- Closes the rear end of a welded, watertight electronics box and lets the battery in. 300 a year.
- Datum: box centre line and inner face of its floor; x to the right seen from inside.
- Box: 388.2 mm between its aluminium sides, 1.9 mm inside corner radius at the floor, top frame at 172.2 mm.
- Battery: 190 wide, 85 high, underside at 16.0. A groove 12 wide and 5 deep runs along its top at x = +70. It must go in one way only.
- Door: seats on two M5 standoffs at x = ±109, height 58.8. They are 6 mm long, fit 7.1 mm holes and sit flush with the wall's inner face. The door's 4.76 mm foam seal needs 30 to 50% squeeze.
- Stop button, 22 mm thread, at x = +150, height 130.1; vent, 12 mm thread, at x = −150, same height.
- A sideways pull on the safety line presses about 1,800 N inward near the top of one side.
- Spray, grit and sun outside.

The seal settles the thickness. With 6 mm standoffs flush inside, a 3.04 mm wall leaves 2.96 mm for the foam, a squeeze of 38%. A 1.9 mm wall would leave 4.1 mm and only 14%.

I laser-cut the wall flat from aluminium 5052-H32, which welds to the aluminium box, and powder-coat it after welding. The lower corners follow the box's 1.9 mm radius.

The hatch is 193 × 86.4 mm, 3 mm wider than the battery, with its sill 0.4 mm below the battery's underside. A tooth 8 mm wide and 5 mm deep hangs from its top edge at x = +70. It runs in the groove with 2 mm each side, and blocks a battery that is turned round or upside down by 3.6 mm, even when it lies on the sill.

Button and vent holes have 0.3 mm of play. Above the hatch, about 70 × 3.04 mm of wall remains, so 1,800 N gives 8 MPa in plain compression. Buckling sets the limit: taken as a strip 193 mm long with hinged ends, it buckles at π² × 70,000 × 164 / 193² = about 3,000 N, 1.7 times the load. The top frame, welded along its upper edge, stiffens it further.

The model, in build123d:

```python
"""Rear wall, drawn as seen from inside: x to the right, y up. y = 0 lies 23.9 mm below the inner face of the box's floor; z = 0 is the wall's outer face, and z runs inward."""

from build123d import *

SHEET = 1.9
THICK_SHEET = 3.04
BEND_R = SHEET  # inside radius of folds
STANDOFF_HOLE = {3: 4.2, 4: 7.1, 5: 7.1}
LID_W = 400
LID_Z = 204
TUB_W = LID_W - 8
TUB_Z = 22
COVER_POST = 6
GASKET_GAP = COVER_POST - THICK_SHEET
RIM_Z = LID_Z - SHEET - GASKET_GAP - THICK_SHEET
WALL_X = TUB_W / 2 - SHEET  # inner face
PANEL_PLAY = 0.3
STOP_X, REAR_ROW_Z, STOP_D = 150, 154, 22  # stop button in the rear wall
BREATHER_X, BREATHER_D = -STOP_X, 12  # membrane vent in the rear wall
SHELF_Z = 38
SHELF_TOP = SHELF_Z + SHEET
BATTERY_W = 190
BATTERY_H = 85
CAGE_PLAY = 1
HATCH_W, HATCH_SILL, HATCH_TOP = BATTERY_W + 3, SHELF_TOP - 0.4, SHELF_TOP + BATTERY_H + CAGE_PLAY
HATCH_H = HATCH_TOP - HATCH_SILL
HATCH_KEY_X = 70
HATCH_KEY_W = 8
HATCH_KEY_H = 5
DOOR_Z = HATCH_SILL + HATCH_H / 2
DOOR_SCREWS = 218


def wall_outline(sketch):
    with Locations((0, (TUB_Z + SHEET + RIM_Z) / 2)):
        Rectangle(2 * WALL_X, RIM_Z - TUB_Z - SHEET)
    fillet(sketch.vertices().group_by(Axis.Y)[0], BEND_R)


with BuildPart() as wall:
    with BuildSketch() as outline:
        wall_outline(outline)
        with Locations((0, DOOR_Z)):
            RectangleRounded(HATCH_W, HATCH_H, 4, mode=Mode.SUBTRACT)
            with GridLocations(DOOR_SCREWS, 0, 2, 1):
                Circle(STANDOFF_HOLE[5] / 2, mode=Mode.SUBTRACT)
        with Locations((HATCH_KEY_X, HATCH_TOP)):
            RectangleRounded(HATCH_KEY_W, 2 * HATCH_KEY_H, 2)
        for x, d in ((STOP_X, STOP_D), (BREATHER_X, BREATHER_D)):
            with Locations((x, REAR_ROW_Z)):
                Circle((d + PANEL_PLAY) / 2, mode=Mode.SUBTRACT)
    extrude(amount=THICK_SHEET)

result = wall.part
```
